Four of these are needed a year, two for each rover. Each encloses a small camera and carries the glass window in front of it. All lengths run forward from the camera block's front face, on the lens axis.

- The block has an M30 × 1 thread 10 mm deep. An O-ring of 1.5 mm cord lies in a seat 33.4 mm across and 1.15 mm deep round its mouth.
- The camera board is 18 mm square with 2 mm corner radii, on four posts 4 mm across flats at a 14 mm square. It sits at 9 mm.
- The lens is 14 mm across and ends at 32.6 mm; lenses up to 3 mm longer must fit.
- It sees 75 degrees, which must stay clear.
- The window is 25 mm across and 2 mm thick.
- A cover passes 18.5 mm above the axis.
- Desert sun, sand and splashes; landings of 15 g.

A round part with a thread and a window seat is lathe work. I turn it from aluminium 6061-T6 and anodise it black against stray light.

The long bore is 26 mm, because the posts reach 24.4 mm across their corners. That leaves 1.2 mm of wall at the thread relief, enough for a part that carries only itself and the glass. The 36 mm shoulder covers the O-ring's seat and passes 0.5 mm under the cover.

The longest lens ends at 35.6 mm, so the glass sits at 36 mm. It lies on a ledge with a 21 mm opening, in a seat with 0.2 mm of play for the sealant. The mouth is 27 mm wide and ends at 47 mm, which sets the glass 9 mm back from knocks. From the normal lens's tip it leaves 2·atan(13.5/13.9) = 88 degrees free, more than the 75 needed.

Outside, the diameter steps down to 33.5 mm at 25 mm.

The part in build123d (millimetres):

```python
"""Lens hood."""

from build123d import *

LEAD_IN = 0.5
HOOD_D, HOOD_STEP, HOOD_FRONT_D, HOOD_L, HOOD_MOUTH, HOOD_EDGE = 36, 25, 33.5, 47, 27, 1
HOOD_THREAD = 30
HOOD_THREAD_L = 8
HOOD_RELIEF = (28.4, 2)
HOOD_BORE = 26
GLASS_D, GLASS_T, GLASS_AT, GLASS_PLAY, GLASS_LEDGE = 25, 2, 36, 0.2, (21, 1.5)  # bedded in silicone; from the lens's tip the mouth leaves 88 degrees free


def half_section(points):
    """The half section of a turned piece from (diameter, z) corners, to be revolved about Z."""
    with BuildSketch(Plane.XZ, mode=Mode.PRIVATE) as section:
        with BuildLine():
            Polyline(*[(d / 2, z) for d, z in points], close=True)
        make_face()
    return section.sketch


HOOD_NECK = [(HOOD_THREAD - 1.4, -HOOD_THREAD_L), (HOOD_THREAD, 0.7 - HOOD_THREAD_L), (HOOD_THREAD, -HOOD_RELIEF[1]), (HOOD_RELIEF[0], -HOOD_RELIEF[1]), (HOOD_RELIEF[0], 0), (HOOD_D, 0)]
HOOD_OUTSIDE = [(HOOD_FRONT_D - 2 * HOOD_EDGE, HOOD_L), (HOOD_FRONT_D, HOOD_L - HOOD_EDGE), (HOOD_FRONT_D, HOOD_STEP), (HOOD_D, HOOD_STEP)]
HOOD_FRONT = [(HOOD_MOUTH + 2 * LEAD_IN, HOOD_L), (HOOD_MOUTH, HOOD_L - LEAD_IN), (HOOD_MOUTH, GLASS_AT + GLASS_T), (GLASS_D + GLASS_PLAY, GLASS_AT + GLASS_T), (GLASS_D + GLASS_PLAY, GLASS_AT),
              (GLASS_LEDGE[0], GLASS_AT)]
HOOD_BACK = [(HOOD_BORE + LEAD_IN, -HOOD_THREAD_L), (HOOD_BORE, LEAD_IN - HOOD_THREAD_L), (HOOD_BORE, GLASS_AT - GLASS_LEDGE[1]), (GLASS_LEDGE[0], GLASS_AT - GLASS_LEDGE[1])]

with BuildPart() as hood:
    revolve(half_section(HOOD_NECK + HOOD_OUTSIDE[::-1] + HOOD_FRONT + HOOD_BACK[::-1]), Axis.Z)

result = hood.part
```
